- Lower half of a drone's fuselage section; it holds the electronics and takes in the front landing gear. 30 a year.
- Datum: front face, centre line, level of the open top edge.
- Nose and wing sections are bonded on at 0 and 250 mm; the wing section's upper half is also bonded to the top edge from 198 mm back. Outline: rounded, 198 mm wide, 165 mm deep in front, 158 behind.
- Equipment tray 236 × 152 mm, underside 80 mm down; M3 screws 16 and 228 mm back, 70 mm to each side.
- Landing hoop: 14 mm tube, 199 mm back, its middle 148 mm down, bent at 56 mm radius into legs 50° from vertical.
- One leg may push up with 310 N, 300 mm from the centre.
- Through the belly: height sensor 60 mm back (window 29 × 13), radio fins 140 mm back (44 × 32).
- Right flank: 34 × 16 mm socket, 155 mm back, 23 down.
- Lid: two M3 screws from the front, 80.5 mm to each side, 9 mm up.

The hard part is the hoop: one leg brings up to 310 × 0.3 = 93 N m into a thin shell. I sinter the bay in PA12, so that bed, frames and bosses grow out of the skin without a mould.

- The hoop lies in a 14.3 mm groove, open downward so that it can be bonded in from below. About 4 mm of nylon covers it.
- Over the groove stands a web 6 mm thick, from flank to flank and from the belly up to 85 mm below the top edge, just under the tray. It hands the moment to the flanks as a pair of forces, 93 / 0.198 = 470 N, up on one side and down on the other. The push itself adds 310 / 2 = 155 N up on each, so the leg's side takes 625 N; on 70 mm of its 1.1 mm skin that is 8 MPa. A 2 mm frame continues above it.
- A frame 18 mm deep along the skin would save about 40 g but be too weak: half the moment, 46.5 N m, on 6 × 18² / 6 = 324 mm³ makes 144 MPa, and sintered PA12 breaks at about 48. In the middle the groove would even cut it through and leave only the 4 mm cover. The web is 56 mm deep over the groove, where the moment is greatest; 6 × 56² / 6 = 3136 mm³ brings the stress down to about 15 MPa, to which the push adds at most 155 × 99 / 3136 = 5 MPa.
- The skin is 1.1 mm. Two stringers, 35 mm to each side, stiffen the flat belly.
- Both ends have 2 mm flanges and spigots that reach 4 mm into the neighbours and locate them for bonding.
- Lugs for tray and lid take M3 inserts, since these screws are undone in service.
- Sensor, radio and socket sit on thickened pads round their openings.

CAD program (build123d, mm):

```python
"""Avionics bay. x runs aft and z up from the drone's own origin; the brief's datum lies at x = 390, y = 0, z = 460."""

import math
from bisect import bisect
from build123d import *

LEFT, RIGHT = -1, 1
SIDES = (LEFT, RIGHT)
SUB = Mode.SUBTRACT
POD_WALL = 1.1
RIB = 1.4
FLANGE = 2
BOND = 0.15  # glue line, and play a side in printed bores
LIP_INSET = 9
LIP_LENGTH = 4
POD = [(60, 10, 356, 386, 371), (63, 24, 345, 398, 371), (70, 37, 337, 410, 372), (80, 47, 331, 419, 373), (96, 58, 324, 432, 375),
       (120, 69, 315, 446, 378), (170, 84, 305, 470, 386), (215, 91, 299, 486, 393), (261, 95, 296, 501, 399), (304, 97, 295, 512, 404),
       (390, 99, 295, 527, 411), (454, 99, 296, 532, 414), (540, 99, 297, 538, 417), (640, 99, 302, 541, 421), (772, 99, 307, 548, 427),
       (890, 98, 309, 554, 432), (985, 93, 310, 558, 437), (1012, 91, 311, 558, 440), (1025, 90, 319, 558, 443), (1034, 89, 333, 558, 449),
       (1040, 88, 351, 558, 456), (1047, 87, 363, 558, 460), (1058, 86, 368, 557, 462), (1086, 83, 371, 556, 464)]
POD_FULLNESS = (2.4, 2.8)  # above and below the widest line; 2 is an ellipse
HATCH_END = 390
COWL_X = 1012
WING_BAY_X = 640
DECK_Z = 460
DECK_FLANGE = 88  # its inner edge
DECK_SCREWS = [(side * 80.5, 469) for side in SIDES]  # for the lid
KEEL_Y, KEEL_Z = 35, 312  # stringers in the belly
WEB = (6, 375)  # over the hoop, from flank to flank under the tray: thickness, top
LIDAR_X, LIDAR_Z = 450, 300
RADIO_X, RADIO_Z, RADIO, RADIO_FINS = 530, 301, (52, 40, 12), (44, 32, 5)  # its fins lie in a window of the belly
ENABLE_AT, ENABLE_SOCKET = (545, 98, 437), (34, 16, 22)  # on the right flank, clear of the rotors
AVIONICS_TRAY = (396, 632, 152, 380)
TRAY_SCREWS = [(x, side * 70) for x in (406, 618) for side in SIDES]
CROWN, CROWN_LEG, HOOP_BEND, HOOP_SPLAY, HOOP_APEX = (14, 0.9), 102, 56, 50, 329  # diameter and wall
HOOP_X = (589, 945)


def through(rows, x):
    """The row at x, on curves that pass through the given rows and never overshoot them."""
    k = min(max(bisect([r[0] for r in rows], x) - 1, 0), len(rows) - 2)
    rate = lambda i, j: (rows[i + 1][j] - rows[i][j]) / (rows[i + 1][0] - rows[i][0])

    def slope(i, j):
        p, q = rate(max(i - 1, 0), j), rate(min(i, len(rows) - 2), j)
        return 2 * p * q / (p + q) if p * q > 0 else 0

    h = rows[k + 1][0] - rows[k][0]
    t = min(max((x - rows[k][0]) / h, 0), 1)
    return [(1 + 2 * t) * (1 - t) ** 2 * rows[k][j] + t * (1 - t) ** 2 * h * slope(k, j) + t * t * (3 - 2 * t) * rows[k + 1][j]
            + t * t * (t - 1) * h * slope(k + 1, j) for j in range(1, len(rows[0]))]


def stations(rows, x0, x1, count):
    """Places from x0 to x1 that lie closer where the outline is steep."""
    fine = [x0 + (x1 - x0) * k / 600 for k in range(601)]
    sizes = [through(rows, x) for x in fine]
    run = [0]
    for a, b in zip(sizes, sizes[1:]):
        run.append(run[-1] + math.hypot(fine[1] - fine[0], max(abs(v - u) for u, v in zip(a, b))))
    return [x0, *(fine[bisect(run, run[-1] * k / count)] for k in range(1, count)), x1]


def oval(plane, half, low, high, mid, fullness):
    """A rounded section in the plane: half to each side, from low to high, widest at mid."""
    edges = []
    for side in SIDES:
        points = []
        for k in range(13):
            c, s = math.sin(k * math.pi / 12), -math.cos(k * math.pi / 12)
            n, reach = (fullness[0], high - mid) if s > 0 else (fullness[1], mid - low)
            r = (abs(c) ** n + abs(s) ** n) ** (-1 / n)
            points.append(plane.from_local_coords((side * half * r * c, mid + reach * r * s)))
        way = plane.x_dir * (side * half * math.pi / 12)
        edges.append(Edge.make_spline(points, [way, -way], parameters=list(range(13)), scale=False))
    return Wire(edges)


def section(rows, fullness, x, inset=0.0):
    """The section of a body of rows at x, inset square to its skin."""
    near = [(through(rows, x + inset * k / 4), inset * math.sqrt(1 - k * k / 16)) for k in (range(-4, 5) if inset > 0 else [0])]
    return oval(Plane.YZ.offset(x), min(r[0] - w for r, w in near), max(r[1] + w for r, w in near), min(r[2] - w for r, w in near), through(rows, x)[3], fullness)


def body(rows, fullness, x0, x1, count, inset=0.0):
    return Solid.make_loft([section(rows, fullness, x, inset) for x in stations(rows, x0, x1, count)])


def pod(x0, x1, inset=0.0):
    return body(POD, POD_FULLNESS, x0, x1, 40 if x0 < HATCH_END - 50 else 16 if x0 >= COWL_X else 7, inset)


def pod_plug(x0, x1, inset, at):
    """The pod's section at one place, drawn straight from x0 to x1: openings and spigots."""
    return Solid.extrude(Face(section(POD, POD_FULLNESS, at, inset)).moved(Pos(x0 - at, 0, 0)), (x1 - x0, 0, 0))


def block(x=(-3000, 3000), y=(-3000, 3000), z=(-3000, 3000)):
    return Solid.make_box(x[1] - x[0], y[1] - y[0], z[1] - z[0], Plane((x[0], y[0], z[0])))


def rod(d, start, end):
    way = Vector(end) - Vector(start)
    return Solid.make_cylinder(d / 2, way.length, Plane(start, z_dir=way))


def hoop_line():
    splay = math.radians(HOOP_SPLAY)
    leg = lambda side, far: Vector(0, side * far * math.sin(splay), -far * math.cos(splay))
    tangent = HOOP_BEND / math.tan(splay)
    crown = Vector(0, 0, HOOP_BEND - HOOP_BEND / math.sin(splay))
    return Wire([Edge.make_line(leg(LEFT, CROWN_LEG), leg(LEFT, tangent)), Edge.make_three_point_arc(leg(LEFT, tangent), crown, leg(RIGHT, tangent)),
                 Edge.make_line(leg(RIGHT, tangent), leg(RIGHT, CROWN_LEG))])


def pipe(path, d):
    return Solid.sweep(Face(Wire.make_circle(d / 2, Plane(path @ 0, z_dir=path % 0))), path)


def hoop_groove(x):
    """The bed of a hoop in the belly, open downward."""
    line, r = hoop_line().moved(Pos(x, 0, HOOP_APEX)), CROWN[0] / 2 + BOND
    under = Face(Wire([*line.edges(), Edge.make_line(line @ 1, line @ 0)])).moved(Pos(-r - 0.1, 0, 0))
    return [pipe(line, 2 * r), Solid.extrude(under, (2 * r + 0.2, 0, 0))]


def insert_hole(d, mouth, inward, depth=5.5):
    return rod(d + 1, mouth, Vector(mouth) + Vector(inward) * depth)


def tray_lugs(tray, screws):
    return [block((x - 5, x + 5), sorted((y - math.copysign(5, y), 3 * y)), (tray[3] - 7, tray[3])) for x, y in screws]


def pad(x, y, z, half):
    """From a screw at y, z out to the skin."""
    return block(x, sorted((y - math.copysign(half, y), 3 * y)), (z - half, z + half))


def spigot(x, inset=LIP_INSET):
    return pod_plug(x - FLANGE / 2, x + LIP_LENGTH, inset + 2 * BOND, x)


def deck_flanges():
    return [block(y=sorted((side * DECK_FLANGE, side * 200)), z=(DECK_Z - RIB, DECK_Z + RIB)) for side in SIDES]


def rear_opening(x, inset=LIP_INSET):
    return pod_plug(x - FLANGE - 1, x + LIP_LENGTH + 1, inset + 1.6, x)


def web(x):
    """It leads the rolling moment of a landing on one leg from the hoop's bed into the flanks."""
    thick, top = WEB
    return block((x - thick / 2, x + thick / 2), z=(0, top))


x0, x1, hoop = HATCH_END, WING_BAY_X, HOOP_X[0]
(ex, ey, ez), (long, high, _), below_lugs = ENABLE_AT, ENABLE_SOCKET, block(z=(0, DECK_Z - 8))
with BuildPart() as room:
    add(pod(x0 + FLANGE, x1 - FLANGE, POD_WALL))
    add(block((hoop - 1, hoop + 1)) - pod_plug(hoop - 2, hoop + 2, 14, hoop), mode=SUB)  # frame at the hoop
    add(web(hoop), mode=SUB)
    add(block((hoop - 10, hoop + 10), (-46, 46), (0, 323)), mode=SUB)
    add([block(y=(side * KEEL_Y - RIB / 2, side * KEEL_Y + RIB / 2), z=(0, KEEL_Z)) for side in SIDES], mode=SUB)
    add(tray_lugs(AVIONICS_TRAY, TRAY_SCREWS) + deck_flanges(), mode=SUB)
    add([pad((x0, x0 + 9), y, DECK_Z - 2, 4) for y, _ in DECK_SCREWS], mode=SUB)
    add(block((LIDAR_X - 21, LIDAR_X + 21), (-12, 12), (0, LIDAR_Z)), mode=SUB)
    add(block((RADIO_X - RADIO[0] / 2, RADIO_X + RADIO[0] / 2), (-RADIO[1] / 2, RADIO[1] / 2), (0, RADIO_Z)), mode=SUB)
    add(block((ex - long / 2 - 3, ex + long / 2 + 3), (ey - 7, 120), (ez - high / 2 - 3, ez + high / 2 + 3)), mode=SUB)
with BuildPart() as bay:
    add(pod(x0, x1))
    add(room.part, mode=SUB)
    add([spigot(x1), pod_plug(x0 - LIP_LENGTH, x0 + FLANGE / 2, LIP_INSET + 2 * BOND, x0) & below_lugs])
    add([rear_opening(x1), pod_plug(x0 - LIP_LENGTH - 1, x0 + FLANGE + 0.5, LIP_INSET + 1.6, x0) & block(z=(0, DECK_Z - 7))], mode=SUB)
    add(block((x0 - 1, x0 + FLANGE + 0.5), (-76, 76), (DECK_Z - 10, 600)), mode=SUB)
    split(bisect_by=Plane.XY.offset(DECK_Z), keep=Keep.BOTTOM)
    add([block((x0 + FLANGE, x0 + 9), (y - 4, y + 4), (DECK_Z, z + 4)) for y, z in DECK_SCREWS])  # lugs for the lid
    add([insert_hole(3, (x0 + FLANGE, y, z), (1, 0, 0), 8) for y, z in DECK_SCREWS], mode=SUB)
    add([insert_hole(3, (x, y, AVIONICS_TRAY[3]), (0, 0, -1), 8) for x, y in TRAY_SCREWS], mode=SUB)
    add(block((LIDAR_X - 15, LIDAR_X + 15), (-7, 7), (0, LIDAR_Z + 5)), mode=SUB)
    with Locations((RADIO_X, 0, RADIO_Z)):
        Box(RADIO_FINS[0] + 1, RADIO_FINS[1] + 1, 20, mode=SUB)
    with Locations(ENABLE_AT):
        Box(long + 2 * BOND, 20, high + 2 * BOND, mode=SUB)
    for cut in hoop_groove(hoop):
        add(cut, mode=SUB)

result = bay.part
```
